At the free end of a laser engraver's arm, a belt turns round an idler. This piece holds the idler ahead of the arm and lets the bench set the belt's tension.

Measure from the idler's axle, rearward along the arm. The arm is a 20 mm square profile that ends 16 mm behind the axle. Its underside has a slot with a 6.2 mm throat on the centreline, which takes M4 sliding nuts 23 and 35 mm behind the axle. The idler runs on an upright M3 screw with its nut below. Its middle is 10 mm above the level of the arm's underside, and the belt pulls it rearward with up to 90 N.

A moulded cap encloses the tip, with an inside half-width and nose radius of 10.3 mm. Its 2.2 mm screw comes from below, 12.3 mm behind the axle. A wheel under the arm comes to 45 mm behind the axle. Indoor use; 4,000 a year.

The belt pulls 11 mm above the middle of this piece's thickness, so it has to resist 90 N x 11 mm = 990 N mm in bending while it juts out of the arm. I use 2 mm DC01 sheet, 19.6 mm wide. At the cap's screw hole 17.2 mm of width remains, which gives 990 / (17.2 x 4 / 6) = 86 MPa, well below the steel's yield.

It is a flat shape with plain holes, so laser cutting makes it complete and needs no press tool. Powder coating protects it.

Two M4 screws hold it to the sliding nuts. To tension the belt, the bench loosens both, pulls plate and nuts forward along the slot and tightens again, so the plate itself needs no long holes. The axle's hole is a close 3.2 mm to keep the idler from shifting. The nose is a half-circle of 9.8 mm radius, which leaves the cap 0.5 mm all round, and the tail ends 41 mm behind the axle, 4 mm short of the wheel.

The part in build123d (millimetres):

```python
"""Idler plate. Slides on the arm's lower slot to tension the Y belt."""

from build123d import *

CLEAR = {2: 2.4, 3: 3.4, 4: 4.5, 5: 5.5}
CLOSE_M3 = 3.2
IDLER_PLATE_T = 2
IDLER_PLATE_W = 19.6
IDLER_PLATE_L = 41
IDLER_SCREW_YS = (23, 35)
CAP_SCREW_Y = 12.3


def outline(corners):
    """A polygon; a third number on a corner is its radius."""
    points = [c[:2] for c in corners]
    clockwise = sum(a[0] * b[1] - a[1] * b[0] for a, b in zip(points, points[1:] + points[:1])) < 0
    with BuildSketch(mode=Mode.PRIVATE) as shape:
        Polygon(*(points[::-1] if clockwise else points), align=None)
        for x, y, *radius in corners:
            if radius:
                fillet(shape.vertices().sort_by_distance((x, y, 0))[0], radius[0])
    return shape.sketch


def both_sides(half):
    """Corners of the right half, followed by their mirror images."""
    return [*half, *((-x, *rest) for x, *rest in reversed(half))]


r = IDLER_PLATE_W / 2
with BuildPart() as plate:
    with BuildSketch():
        Circle(r)
        add(outline(both_sides([(r, 0), (r, IDLER_PLATE_L, 3)])))
        Circle(CLOSE_M3 / 2, mode=Mode.SUBTRACT)
        with Locations((0, CAP_SCREW_Y)):
            Circle(CLEAR[2] / 2, mode=Mode.SUBTRACT)
        with Locations(*((0, y) for y in IDLER_SCREW_YS)):
            Circle(CLEAR[4] / 2, mode=Mode.SUBTRACT)
    extrude(amount=IDLER_PLATE_T)

result = plate.part
```
